The left drive wheel of a floor robot hangs on a swinging arm; this part closes the underside ahead of the wheel and carries the arm's pivot, with up to 27 N on it. Measured in mm outward, ahead and up from the floor point midway between the wheels: a 4 mm steel pin with a 6 mm head lies crosswise at 58 ahead and 20 up, through an arm hub that spans 100 to 127 outward; the underside is flush at 10 up, in an opening from 69.2 to 139.3 outward and 18.9 to 68.6 ahead, with round lobes of 9.2 at the screw points and a step round the tyre, which starts at 34.5 ahead and 99 outward, and another at 40 ahead, from 117 outward, for the arm's gear case; the frame's floor, 23 up, is open for the arm and its pivot from 78.5 to 133.2 outward and 35.5 to 63.5 ahead, and has 3.2 holes at (92, 70), (92, 23.6) and (136.2, 53.3) with pilots for 2.9 screws behind them. A mirrored twin must clear a brush hollow centred at (97.5, 99.5), 11 up at radius 32; 300,000 of each hand are needed a year.

The pivot decides the shape. Two lugs, 3.2 mm thick at the pin, stand at either end of the arm's hub with 0.3 mm of play each. Even if one took all 27 N, that would be 27/(3.2 × 4) = 2.1 MPa in its hole. ABS carries that easily and matches the rest of an underside.

At this volume it is injection moulded, face down. One side core passes through both lugs, so their 3.95 mm holes lie in line and grip the 4 mm pin. The core is drawn to the inner side, and the pin is pressed in from there before the panel is screwed to the frame: on the outer side the post at (136.2, 53.3) stands 0.1 mm in the core's way and 1.1 mm in that of the pin's head.

The plate is 2 mm thick. Three hollow posts reach up to the frame's floor at 23 mm, so the screws clamp post against floor and don't bend the plate. Their heads rest on seats 5.6 mm deep, clear of sills. The front edge is hollowed to the brush's dish, which the mirrored twin needs; keeping it here lets both hands share one shape. But under a flat top it would leave the plate only 0.6 mm thick at the edge and about 1.2 mm where it joins the front post. With all 27 N on the nearer lug, that post takes some 20 N, and 20 × 4.3/(8 × 1.2²/6) = 45 MPa in the joint would be about the yield of ABS. So the plate's upper face follows the hollow 2 mm above it, and rises by 1.4 mm at the edge; the joint then bears 20 × 4.3/(8 × 2²/6) = 16 MPa.

The part in build123d (millimetres):

```python
"""Wheel panel left. From the floor point midway between the wheels, x runs outward, y to the rear (so ahead is -y) and z up."""

import math
from functools import cache
from build123d import *

BELLY = 10
FLOOR_UNDER, FLOOR = 23, 25  # chassis floor
WALL, LEAN = 2, 0.6  # usual wall, and draft in degrees
CLEAR = 3.2
ARM_SPLIT = 127
PIVOT = (-58, 20)
PIVOT_IN = 100
PANEL = [(69.5, -19.2, 2), (69.5, -68.3, 2), (130, -68.3, 2), (139, -57), (135, -47), (135, -40), (117, -40), (117, -35), (98, -35), (98, -19.2)]
PANEL_SCREWS, PANEL_SEAT, LOBE_D = [(92, -70), (92, -23.6), (136.2, -53.3)], 15.6, 8.6
SIDE_AT = (-97.5, -99.5)
DISH = [(15, 19), (22, 17.2), (27, 13.5), (32, 11), (41, 9.5)]  # r, z
YZ = Plane.YZ  # sketches in y, z; heights along +x
XZ = Plane.XZ  # sketches in x, z; heights along -y
pockets = []  # what has been cut from the piece in hand: the cores of its mould have these shapes


def rect(x0, x1, y0, y1, r=0):
    return [(x0, y0, r), (x1, y0, r), (x1, y1, r), (x0, y1, r)]


def around(at, w, h, r=0):
    return rect(at[0] - w / 2, at[0] + w / 2, at[1] - h / 2, at[1] + h / 2, r)


def outline(points, grow=0):
    """A closed sketch through corners (x, y) or (x, y, radius), moved outward by grow."""
    corners = [Vector(*p[:2]) for p in points]
    way = math.copysign(1, sum(a.cross(b).Z for a, b in zip(corners, corners[1:] + corners[:1])))
    ends, arcs = [], []
    for k, b in enumerate(corners):
        u, v = (b - corners[k - 1]).normalized(), (corners[(k + 1) % len(corners)] - b).normalized()
        tip = b + Vector(u.Y + v.Y, -u.X - v.X) * (way * grow / (1 + u.dot(v)))
        r = max(points[k][2] + math.copysign(1, way * u.cross(v).Z) * grow, 0.1) if len(points[k]) > 2 and points[k][2] else 0
        half = math.acos(max(-1, min(1, u.dot(v)))) / 2
        ends.append((tip - u * r * math.tan(half), tip + v * r * math.tan(half)))
        arcs.append([Edge.make_three_point_arc(ends[k][0], tip + (v - u).normalized() * r * (1 / math.cos(half) - 1), ends[k][1])] if r else [])
    return Wire([e for k in range(len(corners)) for e in (*arcs[k], Edge.make_line(ends[k][1], ends[(k + 1) % len(corners)][0]))])


def prism(points, z0, z1, lean=LEAN, grow=0, on=Plane.XY, sketch=outline):
    """The sketch extruded from z0 to z1, narrowing by its draft; a negative lean widens it."""
    first = sketch(points, grow).moved(Pos(0, 0, z0))
    if not lean:
        return Solid.extrude(Face(first), (0, 0, z1 - z0)).moved(on.location)
    return Solid.make_loft([first, sketch(points, grow - abs(z1 - z0) * math.tan(math.radians(lean))).moved(Pos(0, 0, z1))], ruled=True).moved(on.location)


def slab(points, z0, z1, grow=0, on=Plane.XY, sketch=outline):
    return prism(points, z0, z1, 0, grow, on, sketch)


def turned(profile, at=(0, 0), on=Plane.XY, start=0, arc=360):
    """The profile (r, z) revolved about an upright axis."""
    return Solid.revolve(Face(outline(profile).moved(XZ.location)), arc, Axis.Z).moved(on.location * Pos(*at) * Rot(0, 0, start))


def cone(at, d, z0, z1, lean=LEAN, on=Plane.XY):
    """A round boss or bore, d across at z0."""
    return turned([(0, z0), (d / 2, z0), (d / 2 - abs(z1 - z0) * math.tan(math.radians(lean)), z1), (0, z1)], at, on)


def rod(at, d, z0, z1, on=Plane.XY):
    return cone(at, d, z0, z1, 0, on)


def pad(*solids):
    add(list(solids), clean=False)


def cut(*solids):
    pockets.extend(solids)
    add(list(solids), clean=False, mode=Mode.SUBTRACT)


def common(a, b):
    return (a & b).solids()[0]


def lifted(solid, dz):
    return solid.moved(Pos(0, 0, dz))


def dish(at=SIDE_AT, lift=0):
    """The hollow in which the side brush turns."""
    return lifted(turned([(0, DISH[0][1]), *((r, z, 12) for r, z in DISH[:-1]), DISH[-1], (DISH[-1][0], 0), (0, 0)], at), lift)


@cache
def make_wheel_panel_left():
    """Closes the wheel bay and carries the swing arm's pivot."""
    y, z = PIVOT
    lug = [(y - 4.8, BELLY + 1), (y + 6.5, BELLY + 1), (y + 4.2, z + 4.3, 4), (y - 4.3, z + 4.3, 4)]
    with BuildPart() as panel:
        pad(slab(PANEL, BELLY, BELLY + WALL), *(cone(p, LOBE_D, BELLY, PANEL_SEAT + 1.8, 1) for p in PANEL_SCREWS), *(cone(p, 5.8, PANEL_SEAT, FLOOR_UNDER, 1) for p in PANEL_SCREWS))
        for x in (PIVOT_IN - 1.9, ARM_SPLIT + 1.9):  # pivot lugs
            pad(common(slab(lug, x - 2, x + 2, on=YZ), prism(around((x, y), 3.4, 20), BELLY, FLOOR)))
        pad(common(slab(PANEL, BELLY + 1, BELLY + 2 * WALL), dish((-SIDE_AT[0], SIDE_AT[1]), WALL)))  # keeps the plate's full wall over the hollow
        cut(dish((-SIDE_AT[0], SIDE_AT[1])))
        cut(*(cone(p, 6, BELLY - 1, PANEL_SEAT) for p in PANEL_SCREWS), *(cone(p, CLEAR, PANEL_SEAT, FLOOR_UNDER, -0.8) for p in PANEL_SCREWS))
        cut(rod(PIVOT, 3.95, PIVOT_IN - 4, ARM_SPLIT + 4, YZ))  # its core is drawn to the inner side
    return panel.part


result = make_wheel_panel_left()
```
